Please draw the pivot on the undriven side of a robot's head. The head weighs 1.3 kg and nods 15 degrees each way; reckon with knocks of ten times its weight on this pivot.

Measure from the inner face of the head frame's side plate, along the tilt axis toward the neck. The plate is 2 mm aluminium with four 3.4 mm holes on an 18 mm circle, at 45 degrees. The pivot runs in a ball bearing, 6 mm bore and 5 wide, whose near face lies at 16 mm. The bearing is already fixed in the neck, and the pivot has to slide into it from outside.

A stop pin crosses the same gap, with its near side 16 mm from the axis. Dry indoor air, no lubrication after assembly, 300 pieces a year.

A knock of ten times the weight is about 130 N at the bearing's middle, 18.5 mm from the plate.

I turn the pivot in one piece from 303 stainless, which cuts freely and needs no plating on the bearing fit. A flange 24 mm across and 5 thick lies on the plate. It has four M3 threads, because the plate's 3.4 mm holes only let the screws through, and stays 4 mm clear of the stop pin.

From the flange an 8 mm stem runs to 16 mm, where its step meets the bearing's inner ring. At the stem's root the knock gives 130 x 13.5/50 mm³ = 35 MPa. The journal is 5.99 mm, a sliding fit, and goes on to 22 mm, so it fills the whole bearing and 1 mm more. Its end is chamfered to find the bore.

The part in FreeCAD (millimetres):

```python
"""Tilt trunnion."""

import math
import FreeCAD as App
import Part
from FreeCAD import Vector

TILT_BEARING = (6, 13, 5)
SIDE_GAP, TRUNNION_PCD = 17, 18


def sin(degrees):
    return math.sin(math.radians(degrees))


def cos(degrees):
    return math.cos(math.radians(degrees))


def round_about(diameter, angles):
    return [(diameter / 2 * cos(a), diameter / 2 * sin(a)) for a in angles]


SQUARE = (45, 135, 225, 315)


def holes(z, points, d, depth):
    """Round holes from the plane, against its normal."""
    return [Part.makeCylinder(d / 2, depth, Vector(x, y, z - depth)) for x, y in points]


def turned(points):
    """Half the section of a round piece, as radius and height."""
    corners = [Vector(r, 0, z) for r, z in points]
    return Part.Face(Part.makePolygon(corners + corners[:1]))


def round_piece(outside, inside=None):
    """Revolves an outside and an inside, both given from the bottom up."""
    inside = inside or [(0, outside[0][1]), (0, outside[-1][1])]
    half = turned([(d / 2, z) for d, z in outside + inside[::-1]])
    return half.revolve(Vector(0, 0, 0), Vector(0, 0, 1), 360)


TRUNNION_SCREWS, TRUNNION_D = round_about(TRUNNION_PCD, SQUARE), TILT_BEARING[0] - 0.01
TRUNNION = [(TRUNNION_PCD + 6, 0), (TRUNNION_PCD + 6, 5), (8, 5), (8, SIDE_GAP - 1), (TRUNNION_D, SIDE_GAP - 1), (TRUNNION_D, SIDE_GAP + 4.5), (TRUNNION_D - 1, SIDE_GAP + 5)]

pin = round_piece(TRUNNION)
pin = pin.cut(holes(5, TRUNNION_SCREWS, 3, 5))

result = pin
Part.show(result)
```
